Job: the outer skin round a large service opening, on each long side of a control cabinet. Coordinates are x along the cabinet from the robot's axis and z up from the deck.

The roof runs level at z 921 from x −305 to 235, then slopes to z 717 at x 700; its three bends have an outside radius of 11.9 mm. The end walls wrap round the upright corners and finish at x −281 and x 676, but only up to z 908 at the tall end and z 708 at the low end. Above that the corner is open and needs closing.

A removable panel sits flush with a 3 mm gap in an opening with corners (−233, 32), (658, 32), (658, 670), (252, 848), (−233, 848). A backing behind it takes the panel's screws.

No load beyond handling. Indoors, painted, 300 a year.

With the roof and end walls already bent, this side can stay flat. It is 1.9 mm DC01, laser cut, welded in and powder coated. Having no bends, the same piece serves left and right.

Its top edge follows the roof, level and then sloping, with 11.9 mm radii at the three bends so that the seam can be ground flush. The upright edges butt against the end walls at x −281 and 676. Above z 908 and z 708 the sheet reaches out another 24 mm on small ears, which close the corners over the end walls.

The opening follows the slope too. Its corners have a 3 mm radius. What remains is a frame, 32 mm high at the foot, so the backing gives the stiffness and holds the threads. The frame itself needs no holes.

The part in CadQuery (millimetres):

```python
"""Side frame, drawn lying flat: x is the brief's x, y is the brief's z (up from the deck), and z is the sheet's thickness."""

import math
import cadquery as cq

SKIN = 1.9
CAB_X0 = -305
CAB_X1 = 700
CAB_H = 921
SLOPE_X = 235
SLOPE_Z = 717
ROOF_R = 10
CORNER_LEG = 24  # the end walls are bent round the upright corners with the roof's radius, and reach this far along the sides
SLOPE = math.degrees(math.atan2(CAB_H - SLOPE_Z, CAB_X1 - SLOPE_X))
SIDE_WINDOW = [(-233, 32), (658, 32), (658, 670), (252, 848), (-233, 848)]


def cabinet_profile():
    return [(CAB_X1, SLOPE_Z), (SLOPE_X, CAB_H), (CAB_X0, CAB_H)]


def corner_top(front):
    """A rounded corner ends just under the roof's bend."""
    return (CAB_H if front else SLOPE_Z) - (ROOF_R + SKIN) * math.tan(math.radians(45 if front else 45 - SLOPE / 2)) - 1


x1, z0, z1 = CAB_X1 - CORNER_LEG, corner_top(True), corner_top(False)

# The full side, with the roof's bends rounded
frame = (
    cq.Workplane("XY")
    .polyline([(CAB_X0, 0), (CAB_X1, 0), *cabinet_profile()])
    .close()
    .extrude(SKIN)
    .edges("|Z")
    .edges("not <Y")
    .fillet(ROOF_R + SKIN)
)

# Room for the end walls' rounded corners
frame = frame.cut(
    cq.Workplane("XY", origin=(CAB_X0, 0, 0)).box(CORNER_LEG, z0, SKIN, centered=False)
).cut(
    cq.Workplane("XY", origin=(x1, 0, 0)).box(CORNER_LEG, z1, SKIN, centered=False)
)

window = cq.Workplane("XY").polyline(SIDE_WINDOW).close().extrude(SKIN).edges("|Z").fillet(3)

result = frame.cut(window)
```
